- Houses the wrist bend drive of a robot arm and joins it to the cast forearm.
- Datum: z = 0 at the nose, where the turning wrist begins; z runs toward the forearm.
- Drive, put in from the nose: its flange, 82 mm across, seats at z = 15 with eight M3 screws on a 74 mm circle. Behind it is a 68 mm pilot with an O-ring at z = 20. A 3 mm dowel at 12° on the same circle sets the joint's zero.
- Forearm: rim 97 mm across at z = 71; inside it a recess 86 mm across with its floor at z = 73, and eight M3 threads on a 76 mm circle, 22.5° away from the drive's screws. A 69 mm bore continues behind.
- The turning wrist is 84 mm across; its rubber lip runs on the nose's face, on a circle of about 85 mm.
- Torque: 50 N m peak, 60 when the brake stops it.
- Painted outside surfaces get dust and splashes. 300 a year.

Everything here is round and concentric, and the drive needs a true bore, so I turn it from 6061-T6 bar.

From the nose, an 82.4 mm recess runs 15 mm deep to the drive's seat, then a 68 mm bore runs through. Eight blind M3 threads and a reamed dowel hole sit in that seat.

The forearm's screws must also go in from the nose, before the drive. Their holes are counterbored 48 mm deep, which leaves 10 mm under the heads and lets an M3 × 16 do. With about 2 kN a screw, friction holds 8 × 2,000 N × 0.15 × 0.038 m = 91 N m against 60.

At the far end an 85.96 mm spigot enters the recess and bears on its floor. The outer skin stops 0.3 mm short of the forearm's rim, so that only the machined faces meet. Outside, one arc swells from 87 to 97 mm.

With the screws alone, the barrel would go on the forearm in eight ways, 45° apart, and their 3.4 mm holes would leave about 0.3° of play each way, so the drive's dowel couldn't set the joint's zero. A radial slot in the spigot's end, 4 mm long and 4.5 mm deep, therefore takes a 3 mm dowel. It lies at 22.5° on the 76 mm circle, midway between two screws. An m6 dowel is a few microns over its 3 mm, so the slot is 3.03 mm wide, which leaves about 0.02° each way. I ask the forearm's designer for the dowel: 3 mm m6, 8 mm long, pressed into the recess's floor at the same place, with 4 mm standing out.

Left bare, the faces of this joint would let splashes creep from the 0.3 mm gap to the drive. Anaerobic flange sealant, spread over the spigot's end as it is fitted, closes it and leaves the metal faces in contact. Both faces are degreased first, and the joint carries no load until the sealant has cured.

The part in CadQuery (millimetres):

```python
"""J5 barrel."""

import math
import cadquery as cq

J5_NOSE = 62
PITCH = 0.5
CLEAR = 3.4
LEAD_IN = 0.4
SLIP = 0.04
DOWEL_DEPTH = 4.5
SEAT_Z = 15
SEAT_THICK = 10
MOUNT_DOWEL_ANGLE = 12

# diameters
NOSE, FLANGE, MOUNT_CIRCLE, MOUNT_SCREW, PILOT = 87, 82, 74, 3, 68
BARREL_END, BARREL = 133, 97
BARREL_SPIGOT, BARREL_SPIGOT_LENGTH, BARREL_CIRCLE = 86, 2, 76

BARREL_LENGTH = BARREL_END - J5_NOSE + BARREL_SPIGOT_LENGTH
BARREL_GRIP = 10
CLOCK_ANGLE, CLOCK_SLOT = 22.5, (1, 3.03)  # midway between two screws; the dowel's play along the radius, and the slot's width


def blind_hole(d, depth, drill, drill_depth):
    """Cutter for a blind hole that runs up from its mouth at the origin, with the drill's tip."""
    return (
        cq.Workplane("XZ")
        .polyline([
            (0, -0.6), (d / 2, -0.6), (d / 2, depth), (drill / 2, depth),
            (drill / 2, drill_depth), (0, drill_depth + 0.3 * drill),
        ])
        .close()
        .revolve(360, (0, 0, 0), (0, 1, 0))
        .val()
    )


length = BARREL_END - J5_NOSE - 0.3
recess, pilot = FLANGE / 2 + 0.2, PILOT / 2
spigot = (BARREL_SPIGOT - SLIP) / 2

# The outside curves in to the nose from a vertical tangent at the top
flare = (BARREL - NOSE) / 2
radius = (flare**2 + length**2) / (2 * flare)
half_angle = math.asin(length / radius) / 2
middle = (BARREL / 2 - radius * (1 - math.cos(half_angle)), length - radius * math.sin(half_angle))

# Flange sealant on the spigot's end keeps splashes from the drive
barrel = (
    cq.Workplane("XZ")
    .moveTo(recess, 0)
    .lineTo(NOSE / 2, 0)
    .threePointArc(middle, (BARREL / 2, length))
    .lineTo(spigot, length)
    .lineTo(spigot, BARREL_LENGTH - LEAD_IN)
    .lineTo(spigot - LEAD_IN, BARREL_LENGTH)
    .lineTo(pilot, BARREL_LENGTH)
    .lineTo(pilot, SEAT_Z + 0.6)
    .lineTo(pilot + 0.6, SEAT_Z)
    .lineTo(recess, SEAT_Z)
    .close()
    .revolve(360, (0, 0, 0), (0, 1, 0))
)

seat = cq.Workplane("XY", origin=(0, 0, SEAT_Z))

# Threads for the drive's screws, in its seat and outside the O-ring; blind in this part
thread = blind_hole(MOUNT_SCREW, SEAT_THICK, MOUNT_SCREW - PITCH, SEAT_THICK + 3 * PITCH)
barrel = barrel.cut(
    seat.polarArray(MOUNT_CIRCLE / 2, 22.5, 360, 8).eachpoint(lambda loc: thread.moved(loc), True)
)

# Counterbored holes for the forearm's screws
reach = BARREL_LENGTH - SEAT_Z
screws = seat.polarArray(BARREL_CIRCLE / 2, 0, 360, 8)
barrel = barrel.cut(screws.circle(5.9 / 2).extrude(reach - BARREL_GRIP))
barrel = barrel.cut(screws.circle(CLEAR / 2).extrude(reach))

# The drive's dowel
dowel = blind_hole(MOUNT_SCREW, DOWEL_DEPTH, MOUNT_SCREW - 0.2, DOWEL_DEPTH + 0.6)
angle = math.radians(MOUNT_DOWEL_ANGLE)
barrel = barrel.cut(
    cq.Workplane(obj=dowel).translate(
        (MOUNT_CIRCLE / 2 * math.cos(angle), MOUNT_CIRCLE / 2 * math.sin(angle), SEAT_Z)
    )
)

# the forearm's dowel sits in this slot and clocks the barrel
slot = (
    cq.Workplane("XY", origin=(0, 0, BARREL_LENGTH))
    .center(BARREL_CIRCLE / 2, 0)
    .slot2D(CLOCK_SLOT[0] + CLOCK_SLOT[1], CLOCK_SLOT[1])
    .extrude(-DOWEL_DEPTH)
    .rotate((0, 0, 0), (0, 0, 1), CLOCK_ANGLE)
)
barrel = barrel.cut(slot)

result = barrel
```
